- One of three planets in the last stage of a gate drive's gearbox.
- Sun: 15 teeth, shift 0.3. Ring: 39 teeth, shift 0.9. Both module 1, 20 degrees, with the planet's centre 14.03 mm from their axis.
- Turns on a lined bush, 5.53 mm outside and 8 mm long, which is pressed into it.
- Runs between two hardened washers 10.4 mm apart; they, not the bush, must take the side thrust.
- Load for a moment: 855 N on the pin, half from each mesh, either way.
- About 1,000 rpm on its pin; grease for life.
- The ring is pushed over the planets blind, by turning it into mesh.
- 6,000 a year.

Between a 15-tooth sun and a 39-tooth ring there is room for (39 - 15) / 2 = 12 teeth. So few teeth are undercut unless the profile is shifted by at least (17 - 12) / 17 = 0.29, so I use 0.3. It also suits the 14.03 mm centre distance. The tip diameter becomes 14.6 mm.

Each tooth meets sun and ring in turn and is loaded on both flanks. I choose 16MnCr5, hobbed and then case-hardened, for a hard flank over a tough core. The width is 10 mm, nearly all the room, which spreads 428 N to 43 N a millimetre at the ring.

The 5.5 mm bore leaves 2.3 mm of steel under the tooth roots. Bore and faces are ground after hardening. The bush sits 1 mm below each face, so steel meets the washers. Chamfers of 0.5 mm on the teeth help the blind mesh, and 0.3 mm at the bore leads in the bush.

CAD program (build123d, mm):

```python
"""Output planet."""

from math import acos, cos, pi, radians, sin, tan
from build123d import *

EDGE = 0.3
MODULE, PRESSURE_ANGLE, BACKLASH = 1, 20, 0.04
PLANET_TEETH = 12
SHIFT = 0.3
TOOTH_CHAMFER = 0.5
PLANET_BORE = 5.5
OUTPUT_W = 10
FLIP = Rot(0, 180, 0)


def section(points):
    """Half section of a round piece, as (radius, z)."""
    with BuildSketch(Plane.XZ) as sketch:
        Polygon(*points, align=None)
    return sketch.sketch


def tip_d(teeth):
    return MODULE * (teeth + 2 + 2 * SHIFT)


def flank(teeth, shift, thinner, low, high, steps=6):
    """An involute flank from radius low to high, as (radius, angle from the tooth's middle)."""
    alpha = radians(PRESSURE_ANGLE)
    base = MODULE * teeth / 2 * cos(alpha)
    half = (pi / 2 + 2 * shift * tan(alpha) - thinner / MODULE) / teeth + tan(alpha) - alpha
    start = max(low, base)
    radii = [start + (high - start) * (k / steps) ** 1.5 for k in range(steps + 1)]
    return [(r, half - tan(acos(base / r)) + acos(base / r)) for r in radii]


def toothed(teeth, side, root=None):
    """An outline with a tooth on +X; root is where a fillet under the flank meets the root circle."""
    polar = lambda r, a: (r * cos(a), r * sin(a))
    step, foot = 2 * pi / teeth, root or side[0]
    with BuildSketch() as sketch:
        with BuildLine():
            for middle in (k * step for k in range(teeth)):
                for way in (-1, 1):
                    Spline(*[polar(r, middle + way * a) for r, a in side])
                    if root:
                        TangentArc(polar(side[0][0], middle + way * side[0][1]), polar(root[0], middle + way * root[1]), tangent=polar(-1, middle + way * side[0][1]))
                ThreePointArc(*[polar(side[-1][0], middle + way * side[-1][1]) for way in (-1, 0, 1)])
                ThreePointArc(*[polar(foot[0], middle + a) for a in (foot[1], step / 2, step - foot[1])])
        make_face()
    return sketch.sketch


def gear_outline(teeth):
    root = tip_d(teeth) / 2 - 2.25 * MODULE
    return toothed(teeth, flank(teeth, SHIFT, BACKLASH, root, tip_d(teeth) / 2), (root, 0.85 * pi / teeth))


def tooth_chamfer(teeth, z, way):
    """What is turned off a gear blank's rim at its face z, as a lead-in for the teeth; way points into the gear."""
    r = tip_d(teeth) / 2
    return section([(r - TOOTH_CHAMFER, z), (r + TOOTH_CHAMFER, z), (r + TOOTH_CHAMFER, z + 2 * way * TOOTH_CHAMFER)])


teeth = PLANET_TEETH
width = OUTPUT_W
bore = PLANET_BORE

with BuildPart() as part:
    extrude(gear_outline(teeth), amount=width)
    for z, way in ((0, 1), (width, -1)):
        revolve(tooth_chamfer(teeth, z, way), Axis.Z, mode=Mode.SUBTRACT)
    with Locations(Pos(0, 0, width), FLIP):
        CounterSinkHole(bore / 2, bore / 2 + EDGE, counter_sink_angle=90)

result = part.part
```
